- The moving lower half of a sprung aircraft leg. It carries one wheel and must keep it from twisting.
- Datum: the leg's axis, measured from the strut's mouth with the leg fully out.
- Strut: two plastic bushes, 8 bore, at 0 to 8 and 26 to 34 inside. A coil spring, 7.8 outside, presses from 34 inward.
- A fixed 2.5 pin crosses the strut 18 inside, square to the leg and in one plane with the axle.
- Travel: 15. A rubber ring, 7.5 bore and 1.5 thick, ends it against the mouth.
- Axle: 4 across, 24 outside the mouth, level while the leg leans 10°. A set screw must hold it.
- Wheel centre: 19.5 outboard of the leg. Peak load 171 N up and 85 N rearward at the axle.
- Light, greased, outdoors. Four a year, the same for left and right.

With the leg fully in, the wheel's offset bends the slider by about 3.9 N·m at the lower bush. On 7.92 mm that is 80 MPa, so 7075-T6 serves at a third of steel's weight. It is turned, ground and hard anodised, since bare aluminium would wear in the bushes; the diameter leaves room for the coat.

The pin runs in a slot 2.56 mm wide. That stops the twist and also holds the slider in when the leg hangs. The slot is 18.5 mm long, which gives 16 mm of travel, so the rubber ring stops the stroke 1 mm before the pin would. Even at the slot, stress stays under 100 MPa.

A 10.5 mm foot gives the ring its shoulder and surrounds the axle's hole, reamed at 10°. An M3 thread from the end reaches the axle. A half turn makes a left slider a right one.

CAD program (CadQuery, mm):

```python
"""Main slider."""

import math

import cadquery as cq

RUNNING = 0.04
MAIN_LEAN = 10
AXLE_D = 4
SLIDER_D = 8
GUIDE = 34
MAIN_STROKE = 15
FOOT_D = 10.5
BUMPER_T = 1.5
PIN_D = 2.5
PIN_Z = 18
MAIN_MOUTH = 24
FOOT = 10


def revolved(profile):
    """A solid about z, from corners (radius, z)."""
    return cq.Workplane("XZ").polyline(profile).close().revolve(360, (0, 0), (0, 1))


CHAMFER = 0.4
SLOT_START, SLOT_W = GUIDE - PIN_Z - PIN_D / 2, PIN_D + 0.06  # for a solid pin, ISO 2338
MAIN_SLOT = MAIN_STROKE + PIN_D + 1
SLIDER_AXLE, SLIDER_SHOULDER = GUIDE + MAIN_MOUTH, GUIDE + MAIN_STROKE + BUMPER_T


def stepped(z0, *steps):
    """The outside of a turned piece, from z0 through steps (diameter, to z), with both ends chamfered."""
    corners = []
    for d, z in steps:
        corners += [(d / 2, corners[-1][1] if corners else z0), (d / 2, z)]
    (r0, _), (r1, z1) = corners[0], corners[-1]
    return [(r0 - CHAMFER, z0), (r0, z0 + CHAMFER), *corners[1:-1], (r1, z1 - CHAMFER), (r1 - CHAMFER, z1)]


def bar(profile):
    return revolved([(0, profile[0][1]), *profile, (0, profile[-1][1])])


SLIDER_PROFILE = stepped(0, (SLIDER_D - 2 * RUNNING, SLIDER_SHOULDER), (FOOT_D, SLIDER_AXLE + FOOT))  # with room for its hard coat


def cross_hole(z, d, lean=0):
    angle = math.radians(lean)
    plane = cq.Plane(origin=(0, 0, z), xDir=(0, 1, 0), normal=(math.cos(angle), 0, math.sin(angle)))
    return cq.Workplane(plane).circle(d / 2).extrude(10, both=True)


def slider(profile, slot):
    """z runs from the end that the spring presses on. The strut's pin runs in the slot."""
    pin_slot = (
        cq.Workplane("YZ")
        .center(0, SLOT_START + slot / 2)
        .slot2D(slot, SLOT_W, 90)
        .extrude(SLIDER_D, both=True)
    )
    return bar(profile).cut(pin_slot)


result = (
    slider(SLIDER_PROFILE, MAIN_SLOT)
    .cut(cross_hole(SLIDER_AXLE, AXLE_D, MAIN_LEAN))
    .cut(cq.Workplane("XY", origin=(0, 0, SLIDER_AXLE)).circle(3 / 2).extrude(FOOT))  # M3
)
```
